This part joins a ball nut, a guide block and the customer's load in a 300 mm stage. Datum: the screw's axis and the nut flange's seating face.

- Nut: body 22 mm (g6), 27 mm long beyond the flange; flange 42 mm across with flats 30 mm apart, top and bottom; six M4 screws on a 32 mm circle, at 0, ±45, 180 and ±135° from horizontal. The 12 mm screw runs right through.
- Guide block: 27 mm wide, 34.7 mm long, top 17.6 below the axis; four M3 threads 3.5 mm deep, 20 apart across and 15 along. Its place along the carriage is open. Its life is rated for a pitching moment of 1.3 N m. The nut must be settable sideways in line with the screw.
- Load: four M4 threads on a 25 mm square, on a top face that clears supports 15 above the axis.
- A switch flag fits either side by two M3 screws, 10 apart.
- Length available: 68 mm.
- Forces: 25 kg payload; 1,340 N through the nut in a stall.
- 2,000 a year, light dust.

Nut and block compete for the same space. The block's screws come down 10 mm either side of the centreline, inside the nut's 11 mm radius, so they must stand behind its bore. The bore is 27.5 mm deep and the first screws sit at 31 mm, which leaves 1.8 mm of wall. The whole block then fits under a 60 mm carriage.

The 22.01 mm bore centres the nut, so its six screws can be fully tightened on the bench. Sideways setting happens at the block: its seat is 27.4 mm wide for a 27 mm block, and the M3 holes have clearance.

The top face is 16 mm above the axis, 1 mm over the supports. The load threads are 10 mm deep to stand repeated use, and end clear of the nut's bore. M3 × 30 screws sunk 6.6 mm get 3 mm of thread in the block.

The load's centre of mass must stand over the block, not over the middle of the load threads. Their centre is 27.5 mm from the flange's seating face and the block's is 38.5 mm, so a 25 kg load centred on the threads pitches the block with 245 N × 11 mm = 2.7 N m, twice its rating. Threads moved 11 mm back would leave only 0.6 mm of wall to the block screws' counterbores, so they stay where they are. The load's designer is asked to centre the load's four holes 11 mm ahead of its centre of mass, toward the nut's flange, to within 2 mm. The load then pitches the block with 245 N × 2 mm = 0.5 N m at most when at rest.

With bores and threads on five faces, it is milled from 6061-T6 bar, then black anodised.

The model, in CadQuery:

```python
"""Carriage."""

from math import cos, radians, sin
import cadquery as cq

AXIS_Z = 50
EDGE = 0.3  # edge break
LEAD_IN = 0.5
M1_6, M2, M2_5, M3, M4 = 1.6, 2, 2.5, 3, 4
PITCH = {M1_6: 0.35, M2: 0.4, M2_5: 0.45, M3: 0.5, M4: 0.7}
CLEARANCE = {M1_6: 1.8, M2_5: 2.9, M3: 3.4, M4: 4.5}
COUNTERBORE = {M2_5: 5.2, M3: 6, M4: 8}
THREAD_MOUTH = 0.2  # countersink beyond a thread
RUN_OUT = 2  # pitches of drilled hole under a blind thread
BASE_H = 20
RAIL_SEAT = 0.6
RAIL_Z = BASE_H - RAIL_SEAT
BLOCK_W = 27
BLOCK_TOP = 13
BLOCK_GRID = (15, 20)
SUPPORT_H = 65  # top of bracket and end plate
NUT_PCD = 32
NUT_HOLES = [(NUT_PCD / 2 * cos(radians(a)), NUT_PCD / 2 * sin(radians(a))) for a in (-45, 0, 45, 135, 180, 225)]
CARRIAGE_L, CARRIAGE_W, CARRIAGE_BOTTOM = 60, 42, -19  # heights from the screw's axis
LOAD_CLEAR = 1  # a payload passes over both supports and the nut's flange
CARRIAGE_TOP = SUPPORT_H + LOAD_CLEAR - AXIS_Z
SEAT_Z, SEAT_W = RAIL_Z + BLOCK_TOP - AXIS_Z, BLOCK_W + 0.4  # with side play to set the nut in line with the screw
NUT_SEAT_D, NUT_SEAT_DEPTH, SCREW_WAY_D = 22.01, 27.5, 14  # 22 H7, the nut's pilot
LOAD_AT, LOAD_GRID, LOAD_THREAD = 27.5, 25, 10  # depth; the load's centre of mass stands over BLOCK_AT
BLOCK_AT, BLOCK_SINK = 38.5, 6.6  # depth
FLAG_PITCH, FLAG_THREAD = 10, 6  # in both sides
NUT_THREAD = 9
LOAD_HOLES = [(LOAD_AT + u * LOAD_GRID / 2, v * LOAD_GRID / 2) for u in (-1, 1) for v in (-u, u)]
BLOCK_HOLES = [(BLOCK_AT + u * BLOCK_GRID[0] / 2, v * BLOCK_GRID[1] / 2) for u in (-1, 1) for v in (-u, u)]
FLAG_HOLES = [(CARRIAGE_L / 2, s * FLAG_PITCH / 2) for s in (-1, 1)]


def tapped_hole(body, points, d, depth):
    """A countersunk metric thread at each point of the current workplane."""
    return (
        body.pushPoints(points)
        .cskHole(d, d + 2 * THREAD_MOUTH, 90, depth)
        .pushPoints(points)
        .hole(d - PITCH[d], depth + RUN_OUT * PITCH[d])
    )


def seat_hole(body, points, d, depth, lead_in=LEAD_IN):
    """A bore with its lead-in at each point of the current workplane."""
    return body.pushPoints(points).cskHole(d, d + 2 * lead_in, 90, depth)


nut_face = cq.Workplane("ZY")
screw_face = cq.Workplane("YZ", origin=(CARRIAGE_L, 0, 0))
top_face = cq.Workplane("XY", origin=(0, 0, CARRIAGE_TOP))
right_face = cq.Workplane("XZ", origin=(0, -CARRIAGE_W / 2, 0))
left_face = cq.Workplane("ZX", origin=(0, CARRIAGE_W / 2, 0))

block_seat = cq.Workplane("XY", origin=(0, 0, CARRIAGE_BOTTOM)).box(
    CARRIAGE_L, SEAT_W, SEAT_Z - CARRIAGE_BOTTOM, centered=(False, True, False)
)  # MGN12C block

carriage = (
    cq.Workplane("XY", origin=(0, 0, CARRIAGE_BOTTOM))
    .box(CARRIAGE_L, CARRIAGE_W, CARRIAGE_TOP - CARRIAGE_BOTTOM, centered=(False, True, False))
    .faces(">Z")
    .edges()
    .chamfer(EDGE)
    .cut(block_seat)
    .faces("<Z")
    .edges("|X")
    .chamfer(EDGE)
)

carriage = seat_hole(carriage.copyWorkplane(nut_face), [(0, 0)], NUT_SEAT_D, NUT_SEAT_DEPTH)  # SFU1204 nut
carriage = seat_hole(carriage.copyWorkplane(screw_face), [(0, 0)], SCREW_WAY_D, CARRIAGE_L)
carriage = tapped_hole(carriage.copyWorkplane(nut_face), [(z, y) for y, z in NUT_HOLES], M4, NUT_THREAD)

carriage = tapped_hole(carriage.copyWorkplane(top_face), LOAD_HOLES, M4, LOAD_THREAD)
carriage = carriage.pushPoints(BLOCK_HOLES).hole(CLEARANCE[M3])
carriage = seat_hole(carriage, BLOCK_HOLES, COUNTERBORE[M3], BLOCK_SINK, EDGE)

# for a switch flag
carriage = tapped_hole(carriage.copyWorkplane(right_face), FLAG_HOLES, M3, FLAG_THREAD)
carriage = tapped_hole(carriage.copyWorkplane(left_face), [(z, x) for x, z in FLAG_HOLES], M3, FLAG_THREAD)

result = carriage
```
